On a rail cart, one 6 mm control lead runs from a stop button near the end of the cart to the middle. It needs a closed guard along the way.

- Datum: the cart's middle, measured along the track.
- The lead leaves the button's gland at 1,678 mm. It turns down at 210 mm, through a 14 mm gap beside the beam.
- The guard is fixed to the flat outer face of a steel beam.
- A channel closes the space from outside from 1,650 mm inward. It leaves 61 mm from the beam's face to its web and 108 mm of height between its flanges. It is welded on after the guard.
- The lead must have room to bend at both ends, with a radius of 24 mm.
- Workshop dust and oil; painted with the frame.
- 60 a year.

The lead needs cover over a long straight run beside a flat beam, so I use square tube: one flat side lies against the beam for welding, and no bracket is needed. S235 tube, 40 x 40 x 4 mm, is sawn square to 1,300 mm.

It runs from 1,560 to 260 mm from the middle. That leaves 118 mm to the gland and 50 mm to the point where the lead turns down, both more than the 24 mm bend. The 32 mm bore lets a 6 mm lead be pushed through easily.

In the 61 mm space the tube leaves 21 mm to the channel's web, so the channel goes on without touching it. The 4 mm wall takes a fillet weld without burning through. The tube has no holes, so nothing can drip or chafe along its length. The saw leaves sharp edges at both mouths, where the lead passes over them: they are deburred and the inner edges rounded to about 1 mm before the tube is welded on. The program draws them sharp.

CAD program (FreeCAD, mm):

```python
"""Near conduit. It lies along z, with the origin at the tube's own middle, 910 mm from the cart's middle."""

import FreeCAD as App
import Part
from FreeCAD import Vector

CONDUIT = (40, 40, 4, 8)
NEAR_CONDUIT = (-1560, -260)
size = CONDUIT
length = NEAR_CONDUIT[1] - NEAR_CONDUIT[0]

w, h, wall, r = size


def rounded_bar(w, h, r):
    """A bar along z, centred on the origin, with its long edges rounded."""
    bar = Part.makeBox(w, h, length, Vector(-w / 2, -h / 2, -length / 2))
    return bar.makeFillet(r, [e for e in bar.Edges if e.BoundBox.ZLength > length / 2])


tube = rounded_bar(w, h, r).cut(rounded_bar(w - 2 * wall, h - 2 * wall, r - wall))

result = tube
Part.show(result)
```
